A router's gantry beam stands on two cast uprights and must come off and go back square. Design the piece under each end of the beam that makes that joint; we need 300 a year.

Take x outward from a point 895 mm from the gantry's middle, and y from the beam's centre line. The upright's flat top spans x −45 to 128 and is about 140 mm wide. Through it come four M10 bolts, at x −25, y ±52 and x 105, y ±26, each reaching 10 mm above it. Two 8 mm dowels at x −25 and 105, y 0, also stand 10 mm proud. A 44 mm cable duct passes at x 58, y 0.

The beam is a steel box 160 mm wide with 9.6 mm corner radii. The cutter's 300 N, in any direction, can act 199 mm below the joint and 320 mm in front of y 0, with the head almost over one upright.

This joint has to carry load, locate the beam and let cables through, so one plate does all three. It is S235, which welds to the steel beam, and is laser-cut to 173 × 140 mm to match the upright's top. The beam's underside is flat over 160 − 2 × 9.6 = 140.8 mm, so the plate lies fully on the flat.

It is 15 mm thick when finished, and is cut from 18 mm plate to leave 3 mm for facing. The bolts reach 10 mm into it, one diameter of thread, and stop 5 mm short of the beam.

The cutting load is modest: 300 N at √(199² + 320²) = 377 mm gives 113 N m, or about 2.2 kN on bolts 52 mm apart.

The dowel holes are reamed to 8.05 mm, a slip fit, so the beam lifts off and returns to the same place. They are 130 mm apart, which keeps the angle error small. The two feet are 2 × 895 = 1790 mm apart, though, and 0.05 mm of play won't take up an error in the uprights' spacing. So at first assembly the M5 screws that hold the uprights to their guide blocks stay loose until the beam is down on all four dowels; their 5.5 mm holes let each upright shift 0.25 mm either way. Welding pulls plates out of true, so the underside is faced, and the holes reamed and tapped, on the finished beam after stress relief. Both feet then lie in one plane.

CAD program (build123d, mm):

```python
"""Beam foot."""

from build123d import *

RIGHT = (1, 0, 0)
FRONT = (0, 1, 0)
UP = (0, 0, 1)
CUT = Mode.SUBTRACT


def pair(reach, about=0):
    return (about - reach, about + reach)


def grid(xs, ys, zs):
    """Every point of these coordinates; each is one number or several."""
    xs, ys, zs = (v if isinstance(v, (tuple, list)) else (v,) for v in (xs, ys, zs))
    return [(x, y, z) for x in xs for y in ys for z in zs]


BEAM_FOOT = 15
CROWN_X, CROWN_HALF, CROWN_HOLES, CROWN_DOWELS = (-45, 128), 70, grid(-25, pair(52), 0) + grid(105, pair(26), 0), grid((-25, 105), 0, 0)
DOWEL_SLIP = 8.05
DUCT_X = 58
DUCT_D = 44


def frame(at, z=UP, x=None):
    """A place whose z axis points along z."""
    x = x or (RIGHT if abs(Vector(z).X) < 0.99 else FRONT)
    return Location(Plane(origin=at, x_dir=x, z_dir=z))


def rods(points, way, d, length, mode=Mode.ADD):
    with Locations(*[frame(p, way) for p in points]):
        Cylinder(d / 2, length, align=(Align.CENTER, Align.CENTER, Align.MIN), mode=mode)


def holes(points, way, d, depth, sink=None):
    """Holes that enter at the points; sink is a counterbore's diameter and depth."""
    rods(points, way, d, depth, CUT)
    if sink:
        rods(points, way, *sink, CUT)


def outline(points):
    """A face through (u, v) or (u, v, corner radius)."""
    with BuildSketch(mode=Mode.PRIVATE) as sketch:
        Polygon(*[p[:2] for p in points], align=None)
        for u, v, radius in (p for p in points if len(p) == 3):
            fillet(sketch.vertices().sort_by_distance((u, v, 0))[0], radius)
    return sketch.sketch


def rounded(u, v, radius):
    return [(u[0], v[0], radius), (u[1], v[0], radius), (u[1], v[1], radius), (u[0], v[1], radius)]


def prism(axis, ends, shape, mode=Mode.ADD):
    """Extrudes an outline along an axis; its coordinates are (y, z), (x, z) or (x, y)."""
    plane = {"x": Plane.YZ.offset(min(ends)), "y": Plane.XZ.offset(-max(ends)), "z": Plane.XY.offset(min(ends))}[axis]
    extrude(plane * (outline(shape) if isinstance(shape, list) else shape), abs(ends[1] - ends[0]), dir=plane.z_dir, mode=mode)


with BuildPart() as part:
    prism("z", (0, BEAM_FOOT), rounded(CROWN_X, pair(CROWN_HALF), 6))
    holes(CROWN_HOLES, UP, 10, BEAM_FOOT)
    holes(CROWN_DOWELS, UP, DOWEL_SLIP, BEAM_FOOT)
    holes([(DUCT_X, 0, 0)], UP, DUCT_D, BEAM_FOOT)

result = part.part
```
